- Grips the main cable bundle of a robot arm where it enters the base, so that the twisting above can't creep back to the connector.
- Datum: the inside floor of the base, z=0.
- A slit rubber cushion surrounds the bundle: 25 mm wide, 8 mm long, and 22 mm high when free. It must be squeezed to 20 mm.
- Two M4 screws, 49 mm apart, come up through the floor. The roof above is closed, so no driver reaches the clamp from inside, and a spanner only badly.
- Dry, but near oily air.
- 300 a year.

With the screws coming from below and no good way to hold a nut, the clamp has to bring its own threads. I press a clinch nut into each foot. Such nuts only bite into a sheet softer than themselves, so the strip is S235, zinc plated against rust.

It is a saddle of 2 mm sheet, 14 mm wide, cut by laser and bent four times at a radius of one thickness. Inside it measures 25 × 20 mm, so when the feet meet the floor the cushion is squeezed by exactly 2 mm, whatever the screws' torque. The strip is wider than the cushion and covers it fully. Each foot runs out 7 mm past its screw, and the nut sits 4 mm clear of the bend. An M4 clinch nut needs 6.9 mm from the middle of its hole to any edge, and has 7 mm at the foot's end and at both sides. A 12 mm strip would leave it only 6 mm at the sides, so the sheet could bulge there and let the nut turn with its screw. The nuts' holes are drilled in a jig.

CAD program (CadQuery, mm):

```python
"""Base clamp."""

import cadquery as cq

# A saddle over a rubber cushion: the cushion's window and wall, the screws' spacing, strip, screw
window = (17, 14)
wall = 4
span = 49        # an M4 clinch nut needs 6.9 from its hole's middle to any edge
strip = 14
t = 2
screw = 4

CLINCH = {4: (5.4, 7.9), 5: (6.4, 8.7)}        # shank and body of the press-in nuts

wide = window[0] + 2 * wall
high = window[1] + 1.5 * wall        # Screwed down, it squeezes the cushion's two walls by a quarter.

x, end = wide / 2, span / 2 + 1.75 * screw
half = [(x, high), (x, 0), (end, 0), (end, t), (x + t, t), (x + t, high + t)]


def bends(*heights):
    """Picks the strip's bend edges at the given heights, leaving out its ends."""
    return lambda e: abs(e.Center().x) < end - 1 and any(abs(e.Center().z - z) < 0.01 for z in heights)


saddle = (
    cq.Workplane("XZ")
    .polyline([*half, *[(-px, pz) for px, pz in half[::-1]]])
    .close()
    .extrude(strip / 2, both=True)
)
saddle = saddle.edges("|Y").filter(bends(0, high + t)).fillet(2 * t)
saddle = saddle.edges("|Y").filter(bends(t, high)).fillet(t)

result = (
    saddle.copyWorkplane(cq.Workplane("XY", origin=(0, 0, t)))
    .pushPoints([(-span / 2, 0), (span / 2, 0)])
    .hole(CLINCH[screw][0])
)
```
